The robot turtle needs a face, and its eyes are separate pieces that a child pushes in: 400,000 a year. They do nothing else, but must not drop out in play.

Each goes into a 3.2 mm hole through the head's 1.5 mm front wall. The two holes are 16 mm apart. Measured from a hole's centre, a ledge overhangs 5.2 mm above. Ahead of the wall, the brow hangs down at 9.4 mm. Behind the wall there are 4 mm free. No push above 30 N.

The ledge allows 10.4 mm across, so I make the eye 9.6 mm, as large as looks right with 0.4 mm of air above. It stands 8.4 mm forward, a millimetre short of the brow.

Solid, it would sink and cool slowly, so it is hollow from behind round a central stem, with a 1.5 mm rim that rests on the head's wall. It is moulded in ABS. The lens is a shallow round recess in the front with a deeper pupil in it, so the face needs no paint.

The stem ends in a 3.0 mm peg, 2.2 mm long, with three knife-edged ribs that each stand 0.05 mm into the hole's wall, 0.1 mm on the diameter. About 1.2 mm of each rib bites in the wall. At an estimated 4 N per millimetre that holds 14 N, an easy push for a child; the grip is still to be tested.

The part in build123d (millimetres):

```python
"""Eye. Hollow from behind, round a stem that ends in one of the kit's pegs; z points forward from the head's front wall."""

from math import cos, pi, radians, tan
from build123d import *

HOLE = 3.2                  # the kit's standard hole
PLAY = 0.2                  # running fits
SLIP = 0.1                  # pegs and tabs that a barb holds
RIB_GRIP = 0.1              # push fits: the peg is clear of its hole, and only knife-edged ribs stand into it
RIB_LAND = 0.1
RIB_HEIGHT = 0.15
RIB_RAMP = 0.4
THREE_RIBS = (90, 210, 330)
LEAD = 0.3                  # lead-in chamfer
DEEP_DRAFT = 0.6            # long ribs, posts and skirts
TUB_WALL = 1.5
EYE_D = 9.6
EYE_LENGTH = 8.4
EYE_LENS_D = 7.0
EYE_PUPIL_D = 2.2


def outline(*points):
    """A closed polygon, whichever way round its corners are given."""
    area = sum(a[0] * b[1] - b[0] * a[1] for a, b in zip(points, points[1:] + points[:1]))
    with BuildSketch(mode=Mode.PRIVATE) as shape:
        Polygon(*(points if area > 0 else points[::-1]), align=None)
    return shape.sketch


def turned(*points):
    """A body of revolution about z, from its (radius, z) corners."""
    with BuildPart(mode=Mode.PRIVATE) as body:
        with BuildSketch(Plane.XZ):
            add(outline(*points))
        revolve(axis=Axis.Z)
    return body.part


def peg(d, root, length):
    """A peg that hangs down from height root, with a lead-in at its tip."""
    r, tip = d / 2, root - length
    return turned((0, root), (r, root), (r, tip + LEAD), (r - LEAD, tip), (0, tip))


def crush_ribs(r, start, end, angles=THREE_RIBS, way=1, height=RIB_HEIGHT, ramp=RIB_RAMP, taper=0.0):
    """Knife-edged ribs with their lands at radius r, on a peg (way 1) or a socket's wall (-1). They rise in a ramp from start, the end that enters first."""
    apex, foot, full = r + way * RIB_LAND / 2, r - way * (height + PLAY), start + (ramp if end > start else -ramp)
    spread = way * abs(end - start) * tan(radians(taper)) / cos(pi / 4)        # draft on the flanks of long ribs
    with BuildPart(mode=Mode.PRIVATE) as ribs:
        for angle in angles:
            for z, tip in ((start, apex), (end, apex + spread)):
                with BuildSketch(Plane.XY.offset(z)):
                    add(outline((tip, 0), (foot, tip - foot), (foot, foot - tip)), rotation=angle)
            loft(ruled=True)
        add(turned((0, start), (r - way * (height + SLIP / 2), start), (r, full), (r, end), (0, end)), mode=Mode.INTERSECT if way > 0 else Mode.SUBTRACT)
    return ribs.part


def ribbed_peg(hole, root, length, ribbed, angles=THREE_RIBS):
    """A peg that hangs down from height root, clear of its hole, with crush ribs from the root."""
    with BuildPart(mode=Mode.PRIVATE) as push_fit:
        add(peg(hole - PLAY, root, length))
        add(crush_ribs((hole + RIB_GRIP) / 2, root - ribbed, root, angles))
    return push_fit.part


r, stem, slim = EYE_D / 2, (HOLE + PLAY) / 2, EYE_LENGTH * tan(radians(DEEP_DRAFT))
lens = EYE_LENGTH - 0.7
with BuildPart() as eye:
    add(turned((0, 0), (stem, 0), (stem + slim, lens - TUB_WALL), (r - TUB_WALL - slim, lens - TUB_WALL), (r - TUB_WALL, 0), (r, 0), (r - slim, EYE_LENGTH - LEAD),
               (r - slim - LEAD, EYE_LENGTH), (EYE_LENS_D / 2 + LEAD, EYE_LENGTH), (EYE_LENS_D / 2, lens), (EYE_PUPIL_D / 2, lens), (EYE_PUPIL_D / 2 - 0.1, lens - 0.4), (0, lens - 0.4)))
    add(ribbed_peg(HOLE, 0, TUB_WALL + RIB_RAMP + LEAD, TUB_WALL + RIB_RAMP))

result = eye.part
```
